The rams on our toy arm are 3 ml syringes, and three of the four are each held between two wooden sides. At the flange end the sides hold it themselves. This part closes the nozzle end. It has to pull apart by hand when a syringe is replaced, so no glue or screws.

With the barrel's axis as datum: the sides are 2.5 mm thick, 13.6 mm apart inside, and reach 5.75 mm above the axis. Each has an opening centred on the axis, 4.92 mm high and 2.5 mm long. The barrel, 10.4 mm across, ends 2.5 mm short of the middle of these openings. There it narrows over 1.6 mm to a nozzle of 4.5 mm, which must pass through. An M3 pivot screw crosses 9.55 mm below the axis, under the middle of the openings. It hangs the sides between two plates of the arm, at most 0.1 mm clear of each, and squeezes them together; they must not bend inward, and nothing may stand out from them.

The ram can push its barrel towards the nozzle with 26 N.

One flat plate across the barrel can do all three jobs: join the sides, locate the nozzle and resist the squeeze. It is 2.5 mm plywood, cut by laser.

Tabs 5 mm high go into the 4.92 mm openings. That 0.08 mm holds by friction, yet lets go by hand. They are 2.5 mm long and end flush with the sides' outer faces. Chamfers of 0.4 mm start them.

The hole is 6 mm. The barrel's end is still 5.8 mm across where it meets the plate, so the hole centres the cone and can take thrust, while the nozzle passes freely.

Between the tabs the plate is 13.6 mm wide, the full gap. It reaches down to 7.55 mm below the axis, 0.5 mm clear of the pivot screw. The screw's squeeze thus goes straight through the plate instead of bending the sides. Its top is level with theirs.

The part in FreeCAD (millimetres):

```python
"""Nozzle plate. Its dry tabs hold the syringe's two sides together, and the arm's plates outside them keep them shut; out of those it all pulls apart for a new syringe."""

import FreeCAD as App
import Part
from FreeCAD import Vector

PLY = 2.5  # laser-grade basswood plywood; it varies by 0.2, and the slots are cut to each batch as measured
RUN = 0.1  # between faces that turn on each other, set by their screw
LEAD_IN = 0.4  # on the corners of tabs
TAB = 5
BARREL_GAP = 13.6  # between the two plates that hold a ram by its flange
LAYER = PLY + RUN
RIB_T = 1
CRADLE_W = 11.5
CRADLE_RISE = 3 * LAYER + (PLY + RIB_T) / 2  # from the pivot screw's centre up to the barrel's axis; the layers of the arm's claw set it
NOZZLE_HOLE = 6
STRUT_Z = 2  # from the pivot screw's centre up to the plate's lower edge; the plate bears the screw's squeeze between the sides


def tongue(length, width):
    """A bar along x or y whose two ends are tabs, with a lead-in on each corner."""
    x, y = length / 2, width / 2
    points = [
        Vector(-x + LEAD_IN, -y, 0),
        Vector(x - LEAD_IN, -y, 0),
        Vector(x, -y + LEAD_IN, 0),
        Vector(x, y - LEAD_IN, 0),
        Vector(x - LEAD_IN, y, 0),
        Vector(-x + LEAD_IN, y, 0),
        Vector(-x, y - LEAD_IN, 0),
        Vector(-x, -y + LEAD_IN, 0),
    ]
    return Part.Face(Part.makePolygon(points + points[:1]))


plate = Part.makeBox(
    BARREL_GAP,
    CRADLE_RISE - STRUT_Z + CRADLE_W / 2,
    PLY,
    Vector(-BARREL_GAP / 2, STRUT_Z - CRADLE_RISE, 0),
)
plate = plate.fuse(tongue(BARREL_GAP + 2 * PLY, TAB).extrude(Vector(0, 0, PLY)))
plate = plate.cut(Part.makeCylinder(NOZZLE_HOLE / 2, PLY))

result = plate.removeSplitter()
Part.show(result)
```
